Crews fit different lenses to the cinema camera on their drone, and rebalance by sliding the camera along. This plate joins the camera to the tilting cradle below.

Datum: x forward along the lens from the tilt axis, y from the centre line, in mm.
- Caged camera: four 1/4-20 sockets, 5.5 deep, at x −4 and 14, y ±32 in its rearmost place. It must slide 65 forward and stop at both ends.
- Uncaged camera: one 1/4-20 socket at x 8 on the centre line, sliding about 60.
- Camera screws are 10.5 long under the head and enter from below.
- Cradle: flat top with M3 threads at x 12, 44 and 74, y ±13.7. It has a slot on the centre line for the middle screw's head.
- The camera slides directly on the upper face, so nothing may stand out of it.
- Load: 60 N at 3 g. 60 a year, dry use.

The plate is a sliding face, a clamp and a pair of stops in one. I mill it from 6061, which stays flat and takes the pressure of the screw heads.

The screw sets the thickness. At 6 mm, a 10.5 mm screw stands out by 4.5 mm, so it engages well in a 5.5 mm socket without touching the bottom.

Each outer slot is 6.7 mm wide and 89.5 mm long, enough for two screws 18 mm apart to travel 65 mm. The slot ends are the stops. The centre slot gives an uncaged camera 61 mm.

The plate is 97 × 80 mm, which leaves 4.65 mm of metal outside the slots and 3.75 mm at their ends. Four 16 mm windows lighten it and keep the same 4.65 mm web to the slots on either side.

Six M3 screws hold it to the cradle. Their countersinks are cut oversize, so the heads lie 1 mm below the sliding face and cannot scratch the camera.

The model, in CadQuery:

```python
"""Camera plate."""

import cadquery as cq

CLEAR = {2: 2.4, 3: 3.4, 4: 4.5}
SINK = {3: 6.72, 4: 8.96}  # ISO 10642 heads
SLIDE = (0, 65)
CRADLE_W = 33.8
CRADLE_CHANNEL = 21
CAMERA_SCREW_D = 6.35
CAMERA_SLOT = 6.7
CAMERA_SCREW_X, CAMERA_SCREW_Y = (-4, 14), 32  # the cage's holes, well outside the cradle's sides, where a key reaches them
CENTRE_SLOT = (8, 69)  # for the tripod socket of a camera without a cage
CAGE_X, CAGE_W, CAGE_T, CAGE_RECESS = (-11, 86), 80, 6, 1
CAGE_SCREWS = [(x, side * (CRADLE_W + CRADLE_CHANNEL) / 4) for x in (12, 44, 74) for side in (1, -1)]  # in the cradle's keels
CAGE_WINDOWS = [(x, side * 16, 16, 16) for x in (28, 59) for side in (1, -1)]


def both(*points):
    return [(x, side * y) for x, y in points for side in (1, -1)]


def window(x, y, length, width, radius=3):
    return (
        cq.Workplane("XY")
        .center(x, y)
        .rect(length, width)
        .extrude(CAGE_T)
        .edges("|Z")
        .fillet(radius)
    )


rear, front = (x + travel for x, travel in zip(CAMERA_SCREW_X, SLIDE))

plate = window(sum(CAGE_X) / 2, 0, CAGE_X[1] - CAGE_X[0], CAGE_W, 2)
for row in CAGE_WINDOWS:
    plate = plate.cut(window(*row, radius=4))

plate = (
    plate.faces(">Z")
    .workplane(origin=(0, 0, CAGE_T))
    .pushPoints(both(((rear + front) / 2, CAMERA_SCREW_Y)))
    .slot2D(front - rear + CAMERA_SCREW_D + 0.15, CAMERA_SLOT)
    .cutThruAll()
    .faces(">Z")
    .workplane(origin=(0, 0, CAGE_T))
    .pushPoints([(sum(CENTRE_SLOT) / 2, 0)])
    .slot2D(CENTRE_SLOT[1] - CENTRE_SLOT[0] + CAMERA_SLOT, CAMERA_SLOT)
    .cutThruAll()
    .faces(">Z")
    .workplane(origin=(0, 0, CAGE_T))
    .pushPoints(CAGE_SCREWS)  # the heads lie below the face that the camera slides on
    .cskHole(CLEAR[3], SINK[3] + 2 * CAGE_RECESS, 90)
)

result = plate
```
